- The deck carries an indexing table and a robot arm on a 1000 × 730 frame. 60 a year; 30 kg at most.
- Datum: frame centre, x right, y rear.
- Frame: M8 threads at (±480, ±345); slotted rails along the rear edge and at x ±125.
- Table gearbox, hung below at (0, −131): a 90 mm hub turns in the deck. M8 threads at x ±70, y −60 and +110 from that axis; two 6 mm pins at (±70, +25) stand 6 high.
- Arm riser, on top at (0, 265): 9 mm countersunk holes at ±82 both ways; at x ±55, a hole and a slot for 6 mm pins.
- Four 22 mm push buttons at x ±257 and ±327, y −418, for panels 1 to 6 thick. Their bodies hang 50 down.
- Arm cables rise at (−204, 263).
- Console cables rise at (445, −253).
- Service stand, on top at (340, 155): four M5 screws at x ±63, y ±70 from there; its sensor leads rise at (376, 169).
- Table's home sensor, on top: M4 screws at (10, 26) and (24, 26); its lead rises at (17, 63).
- Earth terminal, below at (200, −40): one M5 screw.
- Arm loads: 96 N m about the vertical, 55 N m tilting.

The mass limit decides the material. Aluminium 12 mm thick weighs about 26 kg; steel of the same bending stiffness would weigh 52 kg. The outline and large openings are laser-cut, and the small holes are drilled in a jig. The round pin holes are then reamed, and the button reliefs and the blind pin slot are milled.

The front edge lies at y −455, 90 mm ahead of the frame, so the button bodies hang in front of it. Buttons can't clamp 12 mm, so 44 mm reliefs from below leave 5 mm.

A 112 mm hole clears the turning hub by 11 mm all round. The gearbox's pins enter one round hole and one slot from below, so their spacing needn't be close. The riser's two pins are pressed into the deck, and its M8 threads go through the full thickness. Two countersunk M6 holes under the riser, at x ±45, hold the deck to the rear rail against the arm's tilting. Countersunk heads leave the top flush.

The model, in CadQuery:

```python
"""Deck."""

import math
import cadquery as cq

CLEARANCE = {3: 3.4, 4: 4.5, 5: 5.5, 6: 6.6, 8: 9}
SUNK_HEAD = 2.24  # ISO 10642 head, in diameters
PIN_GRIP, PIN_SEAT = 5.98, 6.03  # press and slip fit of a 6 mm dowel
PIN_SLOT = (2, 6.05)
PIN_ROOM = 1


def corners(x, y):
    return [(sx * x, sy * y) for sx in (1, -1) for sy in (1, -1)]


def pin_slot(pin, first, z0, z1):
    """A slot that points at the first pin or pilot: its own pin only clocks, whatever the distance between the two."""
    angle = math.degrees(math.atan2(pin[1] - first[1], pin[0] - first[0]))
    length, width = PIN_SLOT
    return cq.Workplane("XY", origin=(*pin, z0)).slot2D(length + width, width, angle).extrude(z1 - z0)


WIDTH, DEPTH = 1000, 730
CELL = 40  # stock 40 x 80 profile with 8 mm slots
POST_Y = DEPTH / 2 - CELL / 2
SIDE_X = WIDTH / 2 - CELL / 2
CROSS_X = 125  # cross members
GROMMET_HOLE = 12
DECK_T, DECK_FRONT, DECK_CORNER = 12, -455, 35
DECK_RAIL_SCREWS = [(x, y) for x in (CROSS_X, -CROSS_X) for y in (-188, 130)]
DECK_REAR_SCREWS = [(x, POST_Y) for x in (45, -45)]  # under the riser: they hold the deck down against the arm
DECK_EARTH = (200, -40)
DECK_POST_SCREWS = corners(SIDE_X, POST_Y)
DECK_SPARE_HOLES = [(x, y) for x in (-465, -407) for y in (-85, -157)] + [(0, -322), (0, -370)]
ARM_CABLE_WAY, CONSOLE_CABLE_WAY = (-204, 263), (445, -253)
BUTTON_Y, BUTTON_X, BUTTON_HOLE = -418, (257, 327), 22.5
BUTTONS = [(side * x, BUTTON_Y) for side in (1, -1) for x in BUTTON_X]
BUTTON_NOTCH = (3.2, 13)
BUTTON_RELIEF = 44
BUTTON_PANEL = 5
TABLE = (0, -131)
SHOULDER = (0, 265)
INDEXER_SCREWS = [(x, y) for x in (70, -70) for y in (-60, 110)]  # from the table's axis
INDEXER_PINS, RISER_PINS = [(70, 25), (-70, 25)], [(55, 0), (-55, 0)]
INDEXER_PIN_RISE = 6
RISER_SCREW = 82
STAND, STAND_SCREWS, STAND_CABLE_WAY = (340, 155), corners(63, 70), (36, 14)
HOME_SENSOR, SENSOR_CABLE_WAY = (17, 8), (17, 63)
SENSOR_FEET = [(-7, 18), (7, 18)]


def moved(points, centre):
    return [(x + centre[0], y + centre[1]) for x, y in points]


DECK_PINS, DECK_PIN_SEATS, DECK_PIN_DEPTH = moved(RISER_PINS, SHOULDER), moved(INDEXER_PINS, TABLE), INDEXER_PIN_RISE + PIN_ROOM

arm_way = cq.Workplane("XY").center(*ARM_CABLE_WAY).rect(68, 116).extrude(-DECK_T).edges("|Z").fillet(6)
console_way = cq.Workplane("XY").center(*CONSOLE_CABLE_WAY).rect(24, 40).extrude(-DECK_T).edges("|Z").fillet(6)

underside = cq.Workplane("XY", origin=(0, 0, -DECK_T))
button_reliefs = underside.pushPoints(BUTTONS).circle(BUTTON_RELIEF / 2).extrude(DECK_T - BUTTON_PANEL)
# a hole and a slot take the indexer's pins from below
pin_seat = (
    cq.Workplane("XY", origin=(*DECK_PIN_SEATS[0], -DECK_T))
    .circle(PIN_SEAT / 2)
    .extrude(DECK_PIN_DEPTH)
)
pin_seat_slot = pin_slot(DECK_PIN_SEATS[1], DECK_PIN_SEATS[0], -DECK_T, DECK_PIN_DEPTH - DECK_T)

deck = (
    cq.Workplane("XY")
    .box(WIDTH, DEPTH / 2 - DECK_FRONT, DECK_T, centered=(True, False, False))
    .translate((0, DECK_FRONT, -DECK_T))
    .edges("|Z and <Y")
    .fillet(DECK_CORNER)
    .edges("|Z and >Y")
    .fillet(2)
    .cut(arm_way)
    .cut(console_way)
    .pushPoints([TABLE])
    .hole(2 * 56)
    .pushPoints(BUTTONS)
    .hole(BUTTON_HOLE)
    .pushPoints(moved(BUTTONS, (0, BUTTON_NOTCH[1] / 2)))
    .rect(*BUTTON_NOTCH)
    .cutBlind(-DECK_T)
    .cut(button_reliefs)
    .pushPoints(DECK_PINS)
    .hole(PIN_GRIP)
    .cut(pin_seat)
    .cut(pin_seat_slot)
    .pushPoints(DECK_POST_SCREWS + moved(INDEXER_SCREWS, TABLE))
    .cskHole(CLEARANCE[8], SUNK_HEAD * 8, 90)
    .pushPoints(DECK_RAIL_SCREWS + DECK_REAR_SCREWS)
    .cskHole(CLEARANCE[6], SUNK_HEAD * 6, 90)
    .pushPoints(moved(corners(RISER_SCREW, RISER_SCREW), SHOULDER))
    .hole(8)
    .pushPoints(DECK_SPARE_HOLES + [DECK_EARTH] + moved(STAND_SCREWS, STAND))
    .hole(5)
    .pushPoints(moved(SENSOR_FEET, HOME_SENSOR))
    .hole(4)
    .pushPoints([SENSOR_CABLE_WAY] + moved([STAND_CABLE_WAY], STAND))  # sensor leads
    .hole(GROMMET_HOLE)
)

result = deck
```
